An underwater robot must weigh almost nothing in the sea. Part of its lift comes from discs stacked inside its four rollers, four of this kind in each.

- Each disc lifts at least 110 g net in sea water, down to 10 m.
- It pushes on from the end of a tapered tube, 30.6 mm across there and 33.2 mm at the root.
- Two opposite ribs on the tube, up to 4 mm wide and 44 mm across, must turn it.
- Rubber and sponge sleeves, 87.8 and 86.8 mm in bore, stretch over the discs, which must match a 90 mm drum beside them.
- The four discs share 123 mm of length with one 20 mm disc. Sheet may be 0.5 mm over its thickness, and the stack must never jam.

Yearly need: 4,800.

The lift must survive 1 bar, so the foam has to be closed-cell and stiff: HDPE foam of 80 kg/m³, which loses only about 2 % of its volume at that pressure. Flat discs can be cut straight from sheet, with no mould.

Thickness follows from the stack. Five discs, each 0.5 mm over, need 2.5 mm of spare length. Four of 25 mm and the 20 mm one make 120 mm and leave 3 mm.

At 90 mm across, a disc has 137 cm³. It displaces 141 g of sea water and weighs 11 g, so it lifts about 130 g.

The bore is 31.6 mm, loose at the tube's free end and tight at its root. A 1 mm slit from bore to rim lets the disc open there. Two keyways, 4 mm wide and 45 mm across, take the ribs. They stand square to the slit, so neither is weakened by it.

The part in CadQuery (millimetres):

```python
"""Thick float."""

import cadquery as cq

FLOAT_R = 45
FLOATS = (25, 25, 25, 25, 20)
FLOAT_BORE_R, SPLINE_R, SPLINE_WIDTH = 15.8, 22, 4  # two ribs on the tube drive the float discs
thickness = FLOATS[0]

splines = (
    cq.Workplane("XY")
    .rect(SPLINE_WIDTH, 2 * SPLINE_R + 1)
    .extrude(thickness)
    .edges("|Z")
    .fillet(0.5)
)
slit = cq.Workplane("XY").box(FLOAT_R + 1, 1, thickness, centered=(False, True, False))

disc = (
    cq.Workplane("XY")
    .circle(FLOAT_R)
    .circle(FLOAT_BORE_R)
    .extrude(thickness)
    .cut(splines)
    .cut(slit)
)

result = disc
```
